Design the body of a drive wheel for an indoor robot, 1,600 a year, that carries up to 1.5 kN and 70 Nm on concrete. It bears a polyurethane tread, 200 mm outside, 8 thick and 50 wide, and bolts to a hub reducer's output face, which lies 20 mm outward of the tread's inner edge and has a 64 mm pilot, 12 mm long, and eight M5 threads on an 80 mm circle. The reducer's fixed flange, 128 mm across, reaches with its screw heads 12 mm into the wheel from the inner side.

The reducer partly fills the wheel, so the rim is a ring with one web, open on both sides. I turn it from a sawn slug of 6061-T6. The tread's seat, the web's face and the pilot bore are cut in one chucking, so the tread runs true to the hub.

The seat is 184 across and the inside 164, which leaves a 10 mm wall and 18 mm of air round the reducer's flange. The web is 10 thick, from 20 to 30 mm, so its face meets the output and the screw heads lie well inside the outer edge. Bevels of 4 mm fill the corners between web and wall.

Eight 5.5 holes take the M5 screws. At 70 Nm they share 70 / 0.04 = 1,750 N, about 220 N each, which the clamped faces hold by friction. The tread is moulded straight onto the rim, whose flat end faces the mould clamps.

The part in CadQuery (millimetres):

```python
"""Wheel rim."""

import cadquery as cq

WHEEL_D = 200
WHEEL_W = 50
TREAD_T = 8
WEB_FROM, WEB_TO, RIM_BORE, HUB_NOSE_D, WHEEL_BOLT_R, WHEEL_BOLTS = 20, 30, 164, 64, 40, 8
CLEAR = {3: 3.4, 4: 4.5, 5: 5.5, 6: 6.6, 8: 9, 10: 11, 12: 13.5}


def turned(*corners):
    """A body of revolution about z, from the corners (radius, z) of its section."""
    return cq.Workplane("XZ").polyline(corners).close().revolve(360, (0, 0, 0), (0, 1, 0))


outer, inner, nose = WHEEL_D / 2 - TREAD_T, RIM_BORE / 2, HUB_NOSE_D / 2
rim = (
    turned((nose + 0.5, WEB_FROM), (inner - 4, WEB_FROM), (inner, WEB_FROM - 4), (inner, 0), (outer, 0), (outer, WHEEL_W), (inner, WHEEL_W),
           (inner, WEB_TO + 4), (inner - 4, WEB_TO), (nose, WEB_TO), (nose, WEB_FROM + 0.5))
    .copyWorkplane(cq.Workplane("XY", origin=(0, 0, WEB_TO)))
    .polarArray(WHEEL_BOLT_R, 0, 360, WHEEL_BOLTS)
    .hole(CLEAR[5], WEB_TO)
)

result = rim
```
